A drive housing stands out to the side of a column head, and this part holds it there with its shaft covered. 100 a year, in splashes but not under water.

The flange on the head and the wall of the housing face each other 83 apart. Each has a round recess, 31 in diameter and 1 deep, on a common level axis. Each also has four M3 clearance holes on a 13 mm radius, 20 degrees above and below the horizontal on both sides. A 6 mm shaft turns between them, parallel to that axis but 7 below it. The housing weighs about 10 N, centred 30 beyond its wall, and the drive twists it with about 0.5 Nm. The flange has room for 34.4 mm across: the nearest counterbore of the screws that hold it to the head begins 17.2 from the axis, and must stay open.

The load is small: 10 N at 113 mm is 1.1 Nm at the flange, about 0.3 MPa in this tube. The shaft and the screws set the sizes instead.

The shaft's lowest point is 10 below the axis, so the bore is 21, which leaves it 0.5. Outside I take 34. The M3 threads on the 13 mm radius then lie between bore and spigot with about 1 mm at each side, which is thin but enough for this load.

It is turned from 6061 bar, bored through, and anodised. A 30.9 mm spigot at each end centres it. The spigots are 1.2 long in recesses 1 deep, so the arm seats on their end faces and the shoulders stay 0.2 clear. Four threads, 7.5 deep, are tapped in each end.

The model, in build123d:

```python
"""Arm, modelled on end: z runs along its level axis, from the flange's face at 0 to the housing's at arm_l, and y points up in use."""

from math import cos, radians, sin
from build123d import *

column_x = 284
head_w = 32
arm_d = 34
arm_bore = 21
arm_spigot = 31
flange_t = 10
arm_holes = [(13 * cos(radians(a)), 13 * sin(radians(a))) for a in (20, 160, 200, 340)]
z_box_x = 393
PITCH = {2.5: 0.45, 3: 0.5, 4: 0.7, 5: 0.8, 6: 1, 8: 1.25}
Z = Vector(0, 0, 1)
CUT = Mode.SUBTRACT
arm_l = z_box_x - (column_x + head_w / 2 + flange_t)


def on(point, way=Z, side=None):
    """The place at point with its z along way and its x along side."""
    return Location(Plane(point, side, way) if side else Plane(point, z_dir=way))


def boss(d, point, way, length, mode=Mode.ADD):
    with Locations(on(point, way)):
        Cylinder(d / 2, length, align=(Align.CENTER, Align.CENTER, Align.MIN), mode=mode)


def turned(*profile):
    """A profile of (radius, z) points, revolved about z."""
    with BuildSketch(Plane.XZ) as outline:
        Polygon(*profile, align=None)
    revolve(outline.sketch, Axis.Z)


def hole(d, point, way, depth, lead=0):
    """A hole from point along way, with a lead-in chamfer at its mouth."""
    boss(d, point, way, depth, CUT)
    if lead:
        with Locations(on(point, way)):
            Cone(d / 2 + lead, d / 2, lead, align=(Align.CENTER, Align.CENTER, Align.MIN), mode=CUT)


def tapped(size, point, way, depth):
    """A blind thread, drilled three pitches deeper."""
    hole(size, point, way, depth)
    hole(size - PITCH[size], point, way, depth + 3 * PITCH[size])


r, spigot = arm_d / 2, arm_spigot / 2 - 0.05
with BuildPart() as part:
    turned((0, -1), (spigot - 0.3, -1), (spigot, -0.7), (spigot, 0.2), (r, 0.2), (r, arm_l - 0.2), (spigot, arm_l - 0.2), (spigot, arm_l + 0.7), (spigot - 0.3, arm_l + 1), (0, arm_l + 1))
    hole(arm_bore, (0, 0, -1), Z, arm_l + 2)
    for x, y in arm_holes:
        tapped(3, (x, y, -1), Z, 7.5)
        tapped(3, (x, y, arm_l + 1), -Z, 7.5)

result = part.part
```
